Design the outer half of a toy robot's left arm, which a child turns by hand. The datum is where the shoulder axis crosses the arm's seam: x runs along the forearm, y outward, z up. The inner half, 1.5 mm ABS with the same outline, meets it at y = 0. On the shoulder axis that half has a hole for a 2.3 x 8 mm tapping screw, whose head sits 2.4 mm inside the seam, and a recess 4.1 mm across and 1 deep. It also has 2.1 mm holes, 6.5 deep, at (10, -28.5) and (28, -29.5) in x and z. The fist's stub, 8 mm high and centred on z -30.6, reaches y 8.4; it leaves the arm at x 39, and its flange, 10.8 mm high, lies from x 33.7 to 35.1. The fist leaves 0.6 mm of room for a gate on the arm's end, 2 mm wide at z -24.4, beside the seam. A 69 N sideways pull acts on the fist at x 50. The packing leaves 20 mm outward of the seam. Make 100,000 a year.

The pull bends the whole arm, so the two halves must act as one closed tube. I mould this half in ABS, which can be cemented along the seam, with a 1.5 mm wall drawn off along y. I estimate 14 MPa in the upper arm once it is cemented, to be tested.

A 4.8 mm boss on the shoulder axis takes the screw, which enters it by 5.6 mm; the hole is 11.7 mm deep. A spigot, 3.9 mm across and 0.8 high, centres it in the inner half. Two 2 mm pegs stand 3 mm past the seam and line up the forearm while the cement sets. The wrist opening reaches 8.5 mm from the seam, 0.1 clear of the stub, and the end wall in front of the fist's flange is about 3.7 mm thick. That holds the fist, but at 2.5 times the wall it needs about six times the cooling and can sink, so the gate goes on it, in the room that the fist leaves. The stepped cap on the shoulder is hollowed from behind in steps that follow its own. The hollow round the screw's boss goes to y 11.7, where its radius is 3.5 mm, and the one under the lower step to y 9.9, where its radius is 5.5 mm. With the screw's hole as deep as the first, that leaves 1.5 mm over each. A hole to y 9.5 and a single cone to y 11 would do for the screw, but they would leave 3.7 mm beyond the hole, 2.2 mm over the hollow round the boss and about 2.9 mm under the lower step, and the cap's face could sink there.

The model, in build123d:

```python
"""Left arm outer."""

import math
from bisect import bisect
from functools import cache
from itertools import accumulate
from build123d import *

INNER, OUTER = -1, 1  # the arm's halves part at y = 0 and are drawn off along y
CURVE = "curve"  # marks a point of an outline that lies on a curve; the others are corners
WALL = 1.5
DRAFT = 1
SHUT_OFF = 3  # draft where a mould's core shuts on its cavity
CORNER_R = 0.8
ROOT_R = 0.4
PLAY = 0.1
SLEEVE = [(-14.5, -9.8, 10.8, 9.7, 7.5, 2.6), (-7, -11, 11.6, 10, 9.6, 2.6), (-1, -11, 11.6, 10, 9.3, 2.5)]
UPPER_ARM = [(-27, 3, 17, 6, 6.5, 2.3), (-18, -2.5, 13, 7, 7, 2.3), (-8, -7, 9, 7, 6.5, 2.3)]
FOREARM = [(0.5, -31, -25, 2.5, 3, 2), (2.5, -35, -21, 6, 6.6, 2.2), (8, -38.5, -18, 8.5, 9.4, 2.5), (17, -41, -16.5, 9.4, 11.5, 2.7), (28, -42.2, -17, 9.5, 12.7, 2.7), (37.5, -42, -18.3, 9.3, 13, 2.6)]
CUFF = [(30, -41, -19.2, 8.3, 12, 2.6), (35, -41, -19.2, 8.3, 12, 2.6), (40, -40.8, -19.8, 7.6, 11.9, 2.6)]
FOREARM_PLATE = [(10, -24), (20, -20.5), (23, -20.5), (25, -25, CURVE), (32, -30), (25, -35, CURVE), (23, -39), (20, -39), (10, -35)]  # seen from the side
PILOT_D, CLEAR_D, BOSS_D, WELL_D, COLUMN_D = 1.85, 2.5, 4.8, 4.9, 7.4
SPIGOT = (3.9, 0.8)  # diameter, height; it centres a boss in the column opposite
SEAT = 2.4  # from the parting to the screw's head
PEG_D, PEG_FLANGE_D, PEG_FLANGE_T, PEG_FILLET, PEG_SEAT_X = 11, 15, 2.5, 0.5, 28.6
TRIM_PEG_D = 2
ARM_X = 44.5
PEG_L = ARM_X - PEG_SEAT_X + 2 * PLAY + PEG_FLANGE_T  # from the arm's seam to the end of the shoulder's peg
BALL = [(-10.8, 10.4), (-6, 12.9), (0, 13.6), (5.5, 12.2), (9.8, 7.6)]  # (y, radius)
SLEEVE_Z, FOREARM_END, WRIST_X = -13.3, 36.5, 39
ARM_SCREWS = [(0, 0)]  # hidden in the shoulder's peg
ARM_PEGS = [(10, -28.5), (28, -29.5)]
FIST_Y, FIST_Z = 3.4, -30.6
STUB = (3.9, 4, 5, 5.4)  # length, half height, depth, half height of the flange


def arch(z, x0, x1, deep, n, side, past=0.0, spans=14):
    """Half a section at height z: from x0 to x1 on the parting, deep toward side. n: 2 an ellipse, 6 nearly square."""
    middle, half = (x0 + x1) / 2, (x1 - x0) / 2
    lean = min(math.tan(math.radians(1.3 * DRAFT)) * deep, 0.6 * half)
    turns = [k * math.pi / 400 for k in range(401)]
    rise = [abs(math.sin(t)) ** (2 / n) if 0 < k < 400 else 0 for k, t in enumerate(turns)]
    fine = [Vector(middle + (half - lean * r) * math.copysign(abs(math.cos(t)) ** (2 / n), math.cos(t)), side * ((deep + past) * r - past), z) for t, r in zip(turns, rise)]
    run = [0, *accumulate((b - a).length for a, b in zip(fine, fine[1:]))]
    spots = [(bisect(run, s := run[-1] * k / spans) - 1, s) for k in range(1, spans)]
    points = [fine[0], *(fine[i] + (fine[i + 1] - fine[i]) * ((s - run[i]) / (run[i + 1] - run[i])) for i, s in spots), fine[-1]]
    ways = [Vector(-lean, way * side * deep, 0).normalized() * (run[-1] / spans) for way in (1, -1)]
    return Wire([Edge.make_spline(points, ways, parameters=list(range(spans + 1)), scale=False), Edge.make_line(points[-1], points[0])])


def even(rows):
    """Rows at even steps, each with its rates of change, on curves that pass through the given ones without overshoot."""
    steps = [math.hypot(b[0] - a[0], max(abs(v - u) for u, v in zip(a[1:4], b[1:4]))) for a, b in zip(rows, rows[1:])]
    rates = [[(v - u) / h for u, v in zip(a, b)] for a, b, h in zip(rows, rows[1:], steps)]
    slopes = [rates[0], *([2 * p * q / (p + q) if p * q > 0 else 0 for p, q in zip(a, b)] for a, b in zip(rates, rates[1:])), rates[-1]]
    count = 2 * len(rows) - 1
    for i in range(count):
        s, k = i * sum(steps) / (count - 1), 0
        while k < len(steps) - 1 and s > steps[k]:
            s, k = s - steps[k], k + 1
        t, h = s / steps[k], steps[k]
        ends = list(zip(rows[k], rows[k + 1], slopes[k], slopes[k + 1]))
        yield ([(1 + 2 * t) * (1 - t) ** 2 * a + t * (1 - t) ** 2 * h * p + t * t * (3 - 2 * t) * b + t * t * (t - 1) * h * q for a, b, p, q in ends],
               [6 * t * (1 - t) * (b - a) / h + (1 - t) * (1 - 3 * t) * p + t * (3 * t - 2) * q for a, b, p, q in ends])


def body(rows, side, grow=0.0):
    """The half of a sculpted body on that side, lofted along z. grow: its skin moved out, or in for the room inside it."""
    sections = []
    for (z, x0, x1, deep, n), rate in even([(*r[:3], r[3 if side < 0 else 4], r[5]) for r in rows]):
        slopes = [-rate[1] / rate[0], rate[2] / rate[0], rate[3] / rate[0]]
        mean = sum(slopes) / 3
        shift = -grow * mean / math.hypot(1, mean)
        left, right, out = (s * shift + grow * math.hypot(1, s) for s in slopes)
        sections.append(arch(z + shift, x0 - left, x1 + right, deep + out, n, side, 0.3 * (grow < -1), 22 if rows[0][5] > 4 else 14))
    return Solid.make_loft(sections)


def lying(shape, z=0):
    """A body turned so that its rows run along x and their widths along z."""
    return Pos(0, 0, z) * shape.mirror(Plane(origin=(0, 0, 0), z_dir=(1, 0, -1)))


def frame(x0, x1, z0, z1):
    return [(x0, z0), (x1, z0), (x1, z1), (x0, z1)]


def spread(points, grow):
    """The points (x, z) of an outline, moved out by grow."""
    spots = [Vector(p[0], 0, p[1]) for p in points]
    legs = [(b - a).normalized() for a, b in zip(spots, spots[1:] + spots[:1])]
    way = math.copysign(1, sum(a.X * b.Z - b.X * a.Z for a, b in zip(spots, spots[1:] + spots[:1])))
    return [p + Vector(a.Z + b.Z, 0, -a.X - b.X) * (way * grow / (1 + a.dot(b))) for p, a, b in zip(spots, legs[-1:] + legs, legs)]


def joined(points, spots):
    """A closed wire through spots: straight from corner to corner, smooth through the points between."""
    corners = [k for k, p in enumerate(points) if len(p) == 2]
    strokes = [(spots + spots)[a:b + 1] for a, b in zip(corners, corners[1:] + [corners[0] + len(spots)])]
    runs = [[0, *accumulate(math.dist(p[:2], q[:2]) for p, q in zip((points + points)[a:b], (points + points)[a + 1:]))] for a, b in zip(corners, corners[1:] + [corners[0] + len(spots)])]
    return Wire([Edge.make_line(*s) if len(s) == 2 else Edge.make_spline(s, parameters=run) for s, run in zip(strokes, runs)])


def outline(points, y=0.0, grow=0.0):
    return joined(points, [p + Vector(0, y, 0) for p in spread(points, grow)])


def prism(points, side, start=-1.0, end=48.0, true=0.0, draft=DRAFT, grow=0.0):
    """An outline drawn out toward side, from depth start to end. It is true to size at depth true, and narrows outward by draft."""
    return Solid.make_loft([outline(points, side * d, grow - (d - true) * math.tan(math.radians(draft))) for d in (start, end)], ruled=True)


def post(x, z, side, start, end, d, draft=DRAFT):
    """A round post along y, d across at depth start, that narrows toward depth end by draft."""
    base = Plane(origin=(x, side * start, z), z_dir=(0, side * (end - start), 0))
    return Solid.make_cone(d / 2, d / 2 - abs(end - start) * math.tan(math.radians(draft)), abs(end - start), base)


def coved(room, radius, *walls, where=lambda middle: True):
    """A shell's room less the walls, ribs or bosses that stand in it, with a radius at their roots; where picks the roots by their middles."""
    left = room.cut(*walls)
    return left.fillet(radius, [edge for edge in new_edges(room, *walls, combined=left) if abs((edge @ 0.5).Y) > 0.6 and where(edge @ 0.5)])


def trimmed(room, limit, radius):
    """What lies of a room within a limit, with a radius where the two meet."""
    left = room & limit
    return left.fillet(radius, [edge for edge in new_edges(room, limit, combined=left) if abs((edge @ 0.5).Y) > 0.6]) if radius else left


def depth(shape, side, x, z):
    """How far a shape stands from the parting at (x, z)."""
    return max([side * hit.Y for hit, _ in shape.find_intersection_points(Axis((x, 0, z), (0, side, 0)))], default=0)


def panel(ground, raised, points, side, bevel=0.5):
    """The part of the raised skin within an outline, with an edge that slopes down to the ground skin over twice bevel."""
    dense = []
    for p, q in zip(points, points[1:] + points[:1]):
        cuts = round(math.dist(p, q) / 3.5) if len(p) == len(q) == 2 and max(depth(raised, side, *p), depth(raised, side, *q)) else 1
        dense += [p, *((p[0] + (q[0] - p[0]) * k / cuts, p[1] + (q[1] - p[1]) * k / cuts, CURVE) for k in range(1, cuts))]
    foot, brow = spread(dense, bevel), spread(dense, -bevel)
    low = [depth(ground, side, p.X, p.Z) - 0.3 for p in foot]
    high = [max(depth(raised, side, p.X, p.Z) + 0.3, d + 0.8) for p, d in zip(brow, low)]
    middle = [joined(dense, [p + Vector(0, side * d, 0) for p, d in zip(*ring)]) for ring in ((foot, low), (brow, high))]
    return raised & Solid.make_loft([outline(dense, -side * 5, bevel + 0.4), *middle, outline(dense, side * (max(high) + 3), -bevel - 0.3)], ruled=True)


def bosses(spots, side):
    """What the screws of a pair of shells bite in."""
    return [post(x, z, side, -1, 30, BOSS_D, -0.6) for x, z in spots]


def spigots(spots, side):
    return [post(x, z, side, 0, -SPIGOT[1], SPIGOT[0], 3) - post(x, z, side, -1, 1, PILOT_D + 0.05, 0.5) for x, z in spots]


def pegs(spots, side):
    """They stand beyond the parting, and locate a pair of shells that are cemented together."""
    return [post(x, z, side, 0, -3, TRIM_PEG_D) for x, z in spots]


def columns(spots, side):
    """What their heads bear on, each with a recess for the spigot opposite."""
    return [post(x, z, side, -1, 30, COLUMN_D, -DRAFT) - post(x, z, side, -2, SPIGOT[1] + 0.2, SPIGOT[0] + 0.3) for x, z in spots]


def wells(spots, side):
    return [post(x, z, side, SEAT, 30, WELL_D, -DRAFT) + post(x, z, side, 0.5, SEAT + 1, CLEAR_D, -DRAFT) for x, z in spots]


def ball(side, grow=0.0):
    rim = [(r + grow * (1 - (y / 14) ** 2 / 2), y * (1 + grow / 11)) for y, r in BALL if y * side >= 0][::side]
    with BuildPart() as dome:
        with BuildSketch():
            with BuildLine():
                crown = Spline(rim, tangents=[(-0.03, side), Vector(rim[-1]) - Vector(rim[-2]) + Vector(-1.5, 0)])
                Polyline(crown @ 1, (0, rim[-1][1] + side * 0.25), (0, 0), crown @ 0)
            make_face()
            if grow < 0 and side == INNER:
                fillet(vertices().sort_by_distance(crown @ 1)[0], 2 * CORNER_R)
        revolve(axis=Axis.Y)
    return dome.part


def arm_body(side, grow=0.0):
    corner = CORNER_R * (grow < 0)
    with BuildPart() as limb:
        add(ball(side, grow))
        add(trimmed(body(SLEEVE, side, grow), prism(frame(-20, 20, SLEEVE_Z, 5), side, grow=grow), corner))
        add(body(UPPER_ARM, side, grow))
        add(trimmed(lying(body(FOREARM, side, grow)), prism(frame(-5, FOREARM_END, -50, -10), side, grow=grow * 0.8), corner))
    return limb.part


@cache
def arm_skin(side):
    with BuildPart() as skin:
        add(arm_body(side))
        add(lying(body(CUFF, side)) & prism(frame(20, WRIST_X, -50, -10), side))
        if side == OUTER:
            add(panel(lying(body(FOREARM, side)), lying(body(FOREARM, side, 0.7)), FOREARM_PLATE, side, 0.4))
            add([post(0, 0, side, 8, 11.4, 15.5, 18), post(0, 0, side, 10, 13.2, 10.8, 8)])
        else:
            with BuildSketch():  # the shoulder's peg
                root = (PEG_D / 2, PEG_FLANGE_T - PEG_L)
                Polygon((0, -10), (0, -PEG_L), (PEG_FLANGE_D / 2 - 0.05, -PEG_L), (PEG_FLANGE_D / 2, root[1]), root, (PEG_D / 2, -10), align=None)
                fillet(vertices().sort_by_distance((*root, 0))[0], PEG_FILLET)
            revolve(axis=Axis.Y)
            add(wells(ARM_SCREWS, side), mode=Mode.SUBTRACT)
    return skin.part


@cache
def arm_hollow(side):
    long, half, deep, _ = STUB
    room, sockets = arm_body(side, -WALL), [post(x, z, side, -1, 15, 4.2, -0.6) for x, z in ARM_PEGS]
    with BuildPart() as hollow:
        add(room if side == OUTER else coved(room, ROOT_R, *columns(ARM_SCREWS, side), *sockets))
        floor = deep + side * FIST_Y + PLAY
        add(prism(frame(WRIST_X - long - 2, WRIST_X + PLAY, FIST_Z - half, FIST_Z + half), side, -0.3, floor, floor, SHUT_OFF))  # for the fist's stub
        if side == OUTER:
            add([post(0, 0, side, 6, 9.9, 13.5, 18), post(0, 0, side, 9, 11.7, 7.8, 8)])  # they follow the cap's steps, and leave a wall over each
            add(bosses(ARM_SCREWS, side), mode=Mode.SUBTRACT)
            add([post(x, z, side, -1, 11.7, PILOT_D + 0.05, 0.5) for x, z in ARM_SCREWS])  # deeper than the screw needs, so that the cap has no lump
            add([post(x, z, side, -1, 15, 2.4, -0.6) for x, z in ARM_PEGS], mode=Mode.SUBTRACT)
        else:
            add([post(x, z, side, -1, 6.5, TRIM_PEG_D + PLAY, 0.5) for x, z in ARM_PEGS])
    return hollow.part


@cache
def make_left_arm_outer():
    with BuildPart() as shell:
        add(arm_skin(OUTER))
        add(arm_hollow(OUTER), mode=Mode.SUBTRACT)
        add(spigots(ARM_SCREWS, OUTER) + pegs(ARM_PEGS, OUTER))
    return shell.part


result = make_left_arm_outer()
```
